- Holds an information card, 252 x 168 x 0.5 mm, on a figure's chest. Staff change the card without tools.
- Datum: figure's axis and floor; y is negative to the front.
- Readers stand about 1.5 m away, with their eyes 0.4 m above the card's middle, which is near 1,100 mm height.
- The chest has four round seats with floors at y = -114, at x = ±80 and heights of 1,060 and 1,150 mm. The one at (-80, 1,060) is 16.3 mm across, the others 18. M4 screws come through the floors from behind.
- The chest's skin bulges to y = -128 up to a height of 1,033 mm and draws back above it, to -127 at 1,115 and -122 at 1,184. A loudspeaker grille, 90 mm across, is centred at 1,029 mm and must stay open to the air.
- Raised hands sweep past: stay within 300 mm of the line y = 0, height 1,235.
- Load: 10 N anywhere. One a year.

Eyes 0.4 m up at 1.5 m distance call for a card that leans back about 15°. The frame does so, standing on four 16 mm posts that are longer below than above. It stays some 25 to 40 mm clear of the grille, so sound gets out.

The frame is 268 x 182 x 10 mm. The card drops into a slot 253 mm wide and 2 mm deep, open at the top, behind 13 mm rails that overlap it by 5 mm a side. A 4 mm back keeps it flat.

One post fits its seat with 0.15 mm a side and locates the frame; the other three have 1 mm. Each post has a brass M4 insert in its end, so no screw shows in front. Ten newtons pulled forward at the foot, 50 mm below the lower posts, put 10 × 140 / 90 = 16 N on that pair.

Posts and leaning frame make one nylon powder print, stood upright so that the back stays flat. A fine groove crosses both rails.

CAD program (build123d, mm):

```python
"""Chest frame."""

from build123d import *

FIT = 0.15
FRAME_W, FRAME_H, FRAME_T, FRAME_RAIL, FRAME_LEAN = 268, 182, 10, 13, 15
FRAME_Y, FRAME_Z, FRAME_SEAM, FRAME_SEAM_SIZE = -180, 1010, 66, (0.8, 0.5)  # a fine seam crosses both rails at this height
FRAME_POSTS = [(x, z) for x in (-80, 80) for z in (1060, 1150)]
POST_D = 16
POST_Y = -114
SHEET_W = 252
SHEET_H = 168
SHEET_FOOT = 7
SLOT_BACK = 6
INSERTS = {4: (8, 5.6, 6.3, 7.9, 0.8), 5: (10, 6.4, 7.1, 8.7, 1)}


def upright(y):
    """The plane at this y, with x across and heights up; it looks to the front."""
    return Plane.XZ.offset(-y)


def rod(plane, points, d, length):
    """Round bosses or holes from a plane along its z (back from it, if the length is negative)."""
    return [Solid.make_cylinder(d / 2, abs(length), Plane(plane.from_local_coords((*p, min(length, 0))), plane.x_dir, plane.z_dir)) for p in points]


def insert_holes(plane, points, thread, way=-1):
    """Each with a recess, so that the insert's head lies flush."""
    length, hole, _, head, head_h = INSERTS[thread]
    return [deep + recess for deep, recess in zip(rod(plane, points, hole, way * (length + 2)), rod(plane, points, head + 2 * FIT, way * head_h))]


FRAME_PLANE = Plane((0, FRAME_Y, FRAME_Z), x_dir=(1, 0, 0), z_dir=Vector(0, -1, 0).rotate(Axis.X, -FRAME_LEAN))

with BuildPart() as part:
    add(rod(upright(POST_Y), FRAME_POSTS, POST_D, 80))
    split(bisect_by=FRAME_PLANE.offset(-FRAME_T + 1), keep=Keep.BOTTOM)
    with BuildSketch(FRAME_PLANE) as face:
        Rectangle(FRAME_W, FRAME_H, align=(Align.CENTER, Align.MIN))
        fillet(face.vertices(), 2.5)
        with Locations((0, SHEET_FOOT + SHEET_H)):
            Rectangle(FRAME_W - 2 * FRAME_RAIL, FRAME_H, align=(Align.CENTER, Align.MIN), mode=Mode.SUBTRACT)
    extrude(amount=-FRAME_T)
    with BuildSketch(FRAME_PLANE):  # window
        with Locations((0, FRAME_RAIL)):
            Rectangle(FRAME_W - 2 * FRAME_RAIL, FRAME_H, align=(Align.CENTER, Align.MIN))
    extrude(amount=-SLOT_BACK, mode=Mode.SUBTRACT)
    with BuildSketch(FRAME_PLANE.offset(-SLOT_BACK)):  # slot for the sheet, open at the top
        with Locations((0, SHEET_FOOT)):
            Rectangle(SHEET_W + 1, FRAME_H, align=(Align.CENTER, Align.MIN))
    extrude(amount=2, mode=Mode.SUBTRACT)
    with BuildSketch(FRAME_PLANE):  # seam
        with Locations((0, FRAME_SEAM)):
            Rectangle(FRAME_W, FRAME_SEAM_SIZE[0])
    extrude(amount=-FRAME_SEAM_SIZE[1], mode=Mode.SUBTRACT)
    add(insert_holes(upright(POST_Y), FRAME_POSTS, 4, 1), mode=Mode.SUBTRACT)

result = part.part
```
